An exoskeleton's batteries and main board sit in a pack behind the wearer's waist. This is its rear half: it closes the pack and carries the controls. Sizes in mm, heights from the hip axis.

- Seam: 286 wide from height 142 to 334, narrowing to 256 at 88. The front half has a tongue 3 high, 1.55 to 2.9 in from the outside, and a sponge cord of 1.6 is to seal there.
- Four M3 inserts in the front half, at ±127 and heights 160 and 318.
- Inside, wires reach 20 behind the seam. Outside, 55 at most.
- A rocker switch (body 19 × 12.7, 17 deep, 6.4 proud with its cover) and a charging socket (8 mm thread) with a tethered cap. A chair's back must not press them.
- A beeper must be heard through a membrane, 80 × 36.
- IP22, knocks from chairs. 100 a year.

Rain, knocks and a seam 286 wide call for a tough, stiff shell: PC-ABS with 3 mm walls, moulded in an aluminium tool. Everything draws straight off the seam, with 1.5 degrees of draft on the sides. It is 47 deep.

The controls lie in a well, 176 × 34 and 9 deep. The covered switch stands 6.4 proud, so it stays 2.6 below the back face and a chair can't reach it. Behind the well's floor there is still room for the switch's body and the wires.

Round the seam runs a rebate 4.05 deep. With the 3 mm tongue in it, 1.05 is left for the 1.6 cord, which is squeezed by a third.

Seven slots, 2.5 × 26 at a pitch of 11, let the sound out. They cover 68.5 × 26, so the membrane has a rim to stick to. Four bosses take the screws from behind, with the heads seated 4 from the seam, so short M3 screws reach the inserts.

CAD program (build123d, mm):

```python
"""Pack rear. From the middle of the hip axis: X to the wearer's left, Y up, Z forward; the seam lies at Z = -178."""

import math
from build123d import *

CLEAR = {2.5: 2.9, 3: 3.4, 4: 4.5, 5: 5.5, 6: 6.6}
COUNTERBORE = {3: 6.2, 4: 7.6, 5: 9.2, 6: 11}
SHELL_DRAFT = 1.5
TRAY_BOSS_D = 10
BAND_Z = -128
CARRIER_T = 3
PACK_HALF, PACK_FOOT, PACK_Y, PACK_DEPTH, PACK_WALL = 143, 128, (88, 142, 334), 47, 3
PACK_Z = BAND_Z - CARRIER_T
PACK_SEAM = PACK_Z - PACK_DEPTH
PACK_BOSSES = [(-127, 318), (127, 318), (-127, 160), (127, 160)]
WELL, WELL_Y = (176, 34, 9), 205  # in the pack's back, so that a chair can't press the controls
SWITCH_AT, SOCKET_AT, TETHER = (70, WELL_Y), (-70, WELL_Y), (14, 3)  # tether: place and size of the hole for the stud of the socket's cap
VENT = (2.5, 26)
VENTS = 7
VENT_PITCH = 11
VENT_Y = 142
TONGUE = (1.55, 2.9)
TONGUE_H = 3
LAP_PLAY = 0.2
SEAL_ROOM = 1.05


def sin(a):
    return math.sin(math.radians(a))


def tan(a):
    return math.tan(math.radians(a))


def level(z):
    return Plane.XY.offset(z)


def both_sides(half):
    """A whole outline from its half on +x, which starts at the bottom."""
    return [*half, *((-p[0], *p[1:]) for p in reversed(half))]


def outline(corners):
    """A face through corners (x, y) or (x, y, radius)."""
    edges, ends = [], []
    for before, here, after in zip([corners[-1], *corners], corners, [*corners[1:], corners[0]]):
        p = Vector(here[:2])
        a, b = (Vector(before[:2]) - p).normalized(), (Vector(after[:2]) - p).normalized()
        r, half = here[2] if len(here) > 2 else 0, a.get_angle(b) / 2
        ends.append((p + a * (r / tan(half)), p + (a + b).normalized() * (r / sin(half) - r), p + b * (r / tan(half))))
    for (start, middle, end), following in zip(ends, [*ends[1:], ends[0]]):
        if (end - start).length > 1e-6:
            edges.append(Edge.make_three_point_arc(start, middle, end))
        edges.append(Edge.make_line(end, following[0]))
    face = Face(Wire(edges))
    return face if face.normal_at().Z > 0 else -face


def grown(corners, by):
    """The corners (x, y, radius) of a convex outline, moved out."""
    out = []
    for before, here, after in zip([corners[-1], *corners], corners, [*corners[1:], corners[0]]):
        p = Vector(here[:2])
        a, b = (Vector(before[:2]) - p).normalized(), (Vector(after[:2]) - p).normalized()
        q = p - (a + b).normalized() * (by / sin(a.get_angle(b) / 2))
        out.append((q.X, q.Y, here[2] + by))
    return out


def spun(profile):
    """The solid of revolution about Z of points (radius, z)."""
    return Solid.revolve(Face(Wire.make_polygon([(r, 0, z) for r, z in profile])), 360, Axis.Z)


def post(x, y, d, z0, z1):
    """A boss with draft, d across at its free end z0."""
    return spun([(0, z0), (d / 2, z0), (d / 2 + abs(z1 - z0) * tan(0.7), z1), (0, z1)]).moved(Pos(x, y))


def pack_plan(inset):
    low, knee, top = PACK_Y
    return outline(grown(both_sides([(PACK_FOOT, low, 14), (PACK_HALF, knee, 14), (PACK_HALF, top, 14)]), -inset))


def pack_body(way, wall):
    """One half of the pack from the seam, forward (1) or back (-1); with a wall, the room in it."""
    with BuildPart() as half:
        with BuildSketch(level(PACK_SEAM - way * bool(wall))):
            add(pack_plan(wall))
        with BuildSketch(level(PACK_SEAM + way * (PACK_DEPTH - wall))):
            add(pack_plan(wall + PACK_DEPTH * tan(SHELL_DRAFT)))
        loft(ruled=True)
        fillet(half.faces().sort_by(Axis.Z)[-1 if way > 0 else 0].edges(), 7 - wall)
    return half.part


def lap(inset, depth, draft):
    """What lies inside a line so far from the outside, from the seam back."""
    return Solid.make_loft([pack_plan(inset + z * tan(draft)).outer_wire().moved(Pos(Z=PACK_SEAM - z)) for z in (0, depth)], ruled=True)


PACK_BACK, PACK_SEAT = PACK_SEAM - PACK_DEPTH, PACK_SEAM - 4
PANEL_Z = PACK_BACK + WELL[2]


def well(wall):
    """The hollow in which the controls lie; with a wall, what it takes of the room inside."""
    with BuildPart() as hollow:
        with BuildSketch(level(PANEL_Z + wall)):
            with Locations((0, WELL_Y)):
                RectangleRounded(WELL[0] + 2 * wall, WELL[1] + 2 * wall, 8 + wall)
        extrude(amount=-WELL[2] - wall - 1, taper=-5)
        fillet(hollow.faces().sort_by(Axis.Z)[-1].edges(), 1.5 + wall)
    return hollow.part


def pack_rear_bodies():
    outside, inside = (pack_body(-1, wall) - well(wall) for wall in (0, PACK_WALL))
    with BuildPart() as room:
        add(inside)
        add(lap(TONGUE[0] - LAP_PLAY, TONGUE_H + SEAL_ROOM, SHELL_DRAFT))  # the rebate
        add([post(x, y, TRAY_BOSS_D + 1, PACK_SEAM, PACK_BACK) for x, y in PACK_BOSSES], mode=Mode.SUBTRACT)
    with BuildPart() as openings:
        for x, y in PACK_BOSSES:
            head = COUNTERBORE[3] / 2
            add(spun([(0, PACK_BACK - 1), (head + 0.5, PACK_BACK - 1), (head, PACK_SEAT), (CLEAR[3] / 2, PACK_SEAT), (CLEAR[3] / 2, PACK_SEAM + 0.3), (0, PACK_SEAM + 0.3)]).moved(Pos(x, y)))
        with BuildSketch(level(PANEL_Z - 1)):  # power switch, charging socket and the stud of its cap
            with Locations(SWITCH_AT):
                Rectangle(19.2, 12.9)
            with Locations(SOCKET_AT):
                Circle(4.1)
            with Locations((SOCKET_AT[0] + TETHER[0], WELL_Y)):
                Circle(TETHER[1] / 2)
        extrude(amount=PACK_WALL + 1.3)
        with BuildSketch(level(PACK_BACK - 1)):
            with Locations((0, VENT_Y)), GridLocations(VENT_PITCH, 0, VENTS, 1):
                SlotOverall(VENT[1], VENT[0], rotation=90)
        extrude(amount=PACK_WALL + 1.3)
    return outside, room.part, openings.part


outside, room, openings = pack_rear_bodies()
with BuildPart() as half:
    add(outside)
    add([room, openings], mode=Mode.SUBTRACT)

result = half.part
```
